A sealed ball bearing, 52 mm outside, carries the turning table of a gripper head and stands 4 mm proud of the housing's front face. Design the part that holds its outer ring down and keeps chips away from its seal.

Heights are from that face. The housing has four M4 threads on a 64 mm circle. The table turns just above: a skirt 43.6 across from 4 to 9 mm, then a disc 75 across from 9 mm upward. A stop lug sweeps round outside at a radius of 38.5 mm, from 6 mm upward. The ring's outer land is 2 mm wide, from 48 to 52 across, and only that may be touched.

Thrust from the turning weight with both parts held is about 30 N, plus knocks. Coolant and chips all day. Quantity 500 a year.

The lug's path limits the diameter and the table the height, so I make a ring 76 across with its top 7 mm above the housing. That leaves 0.5 mm to the lug and 2 mm under the table. It is turned from 6061-T6 tube in two chuckings, drilled and anodised.

Its bore fits over the 52 mm bearing, and a 2 mm step bears on the outer land only. The underside stays 0.15 mm off the housing, so the four screws clamp the bearing and not the housing's face.

Above the step a lip closes in to 44.4, leaving 0.4 mm round the table's skirt: narrow enough to keep chips off the seal without rubbing. The M4 heads sit 5 mm deep in counterbores, below the top face, so the table passes over them. A fine line is scribed on each side of the rim.

CAD program (CadQuery, mm):

```python
"""Bearing retainer."""

import cadquery as cq

CLEAR = {3: 3.4, 4: 4.5, 5: 5.5, 6: 6.4, 10: 10.5}
LEAD = 0.3  # smaller chamfer, on the rim's lower edge and the lip's upper edge
EDGE = 0.5  # chamfer of edges, and lead-in of seats
CLAMP_GAP = 0.15  # left open, so that the screws clamp a bearing's ring
BIG_OD = 52
BIG_W = 7
BIG_SUNK = 3
RELIEF_D = 48
RETAINER_PCD = 64
BIG_FRONT = BIG_W - BIG_SUNK
RETAINER_D, RETAINER_T, RETAINER_CBORE, RETAINER_SUNK = 76, 7, 8, 5
LIP_D, LIP_LOW = 44.4, 4.5  # the retainer's lip keeps chips from the bearing's seal
INDEX_DEEP = 0.3  # a line across each side of the retainer's rim

RETAINER_SECTION = [
    (BIG_OD / 2, CLAMP_GAP + EDGE),
    (BIG_OD / 2 + EDGE, CLAMP_GAP),
    (RETAINER_D / 2 - LEAD, CLAMP_GAP),
    (RETAINER_D / 2, CLAMP_GAP + LEAD),
    (RETAINER_D / 2, RETAINER_T - EDGE),
    (RETAINER_D / 2 - EDGE, RETAINER_T),
    (LIP_D / 2 + LEAD, RETAINER_T),
    (LIP_D / 2, RETAINER_T - LEAD),
    (LIP_D / 2, LIP_LOW),
    (RELIEF_D / 2, LIP_LOW),
    (RELIEF_D / 2, BIG_FRONT),
    (BIG_OD / 2, BIG_FRONT),
]

retainer = (
    cq.Workplane("XZ")
    .polyline(RETAINER_SECTION)
    .close()
    .revolve(360, (0, 0, 0), (0, 1, 0))
    .copyWorkplane(cq.Workplane("XY", origin=(0, 0, RETAINER_T)))
    .polarArray(RETAINER_PCD / 2, 45, 360, 4)
    .cboreHole(CLEAR[4], RETAINER_CBORE, RETAINER_SUNK)
)

index_lines = (
    cq.Workplane("XY")
    .polarArray(RETAINER_D / 2, 0, 360, 2)
    .polygon(4, 2 * INDEX_DEEP)
    .extrude(RETAINER_T)
)

result = retainer.cut(index_lines)
```
